Rain must not fall into the open top of an oil lantern's chimney, a hole 34.4 mm across, while hot exhaust leaves sideways beneath this cover. It is carried on four flat feet, 0.5 mm thick, which form a nearly closed ring from 77 to 85.6 mm across with their upper faces 10.5 mm above the chimney's top; the feet are already fixed when the cover is fitted. The metal may reach 160 °C, the lantern shakes on a truck at up to 3 g, and 20,000 covers are needed a year.

I want a joint without solder or fasteners, so the cap holds itself by its own rim. It is dished from 0.5 mm mild steel with a short upright rim. Once it lies on the feet, the rim is rolled under them to 80 mm across, which grips 2.8 mm of each foot.

The cap is 88 mm across, and the rolled rim ends about 8.5 mm above the chimney. Rain has to slant some 70° from upright before it reaches the hole, and the exhaust still has an open way out all round. The crown is flat over about 32 mm and lies 5 mm above the brim, so that water runs off outward. Tin goes on before rolling, to protect the inside of the fold. The outside gets a silicone enamel that bears the heat.

The part in FreeCAD (millimetres):

```python
"""Rain cap, drawn upside down: the crown's outer face is at z = 0 and the chimney's top would be at z = 16."""

import math

import FreeCAD as App
import Part
from FreeCAD import Vector

SHEET = 0.5
CAP_R, BRIM_Z, CAP_BEND = 44, 5, 1.2
CAP_DISH = [(0, 0), (22, 0, 40), (38, BRIM_Z, 5)]  # flat crown
CAP_ROLL = [(CAP_R, BRIM_Z, CAP_BEND), (CAP_R, BRIM_Z + 3, CAP_BEND), (40, BRIM_Z + 3 * SHEET)]


def beside(point, heading, distance):
    """The point at a distance to the left of a heading."""
    return (point[0] - distance * math.sin(heading), point[1] + distance * math.cos(heading))


def sheet_side(profile, distance):
    """The start, bends (start, middle, end) and end of one side of the sheet."""
    headings = [math.atan2(q[1] - p[1], q[0] - p[0]) for p, q in zip(profile, profile[1:])]
    bends = []
    for (x, y, radius), a, b in zip(profile[1:-1], headings, headings[1:]):
        turn = math.remainder(b - a, 2 * math.pi)
        r = math.copysign(radius, turn)  # positive for a left turn
        setback = r * math.tan(turn / 2)
        tangent = (x - setback * math.cos(a), y - setback * math.sin(a))
        center = beside(tangent, a, r)
        bends.append([beside(center, h, distance - r) for h in (a, a + turn / 2, a + turn)])
    return (
        beside(profile[0], headings[0], distance),
        bends,
        beside(profile[-1], headings[-1], distance),
    )


def section(profile, t=SHEET):
    """The cut through a sheet that follows a profile."""
    start, bends, end = sheet_side(profile, 0)
    left_start, left_bends, left_end = sheet_side(profile, t)

    left_back = [bend[::-1] for bend in reversed(left_bends)]
    outline = [[start], *bends, [end], [left_end], *left_back, [left_start]]
    outline = [[Vector(x, 0, z) for x, z in points] for points in outline]

    edges = []
    for points, following in zip(outline, outline[1:] + outline[:1]):
        if len(points) == 3:
            edges.append(Part.Arc(*points).toShape())
        edges.append(Part.makeLine(points[-1], following[0]))
    return Part.Face(Part.Wire(edges))


profile = CAP_DISH + CAP_ROLL
t = SHEET

result = section(profile, t).revolve(Vector(0, 0, 0), Vector(0, 0, 1), 360)
Part.show(result)
```
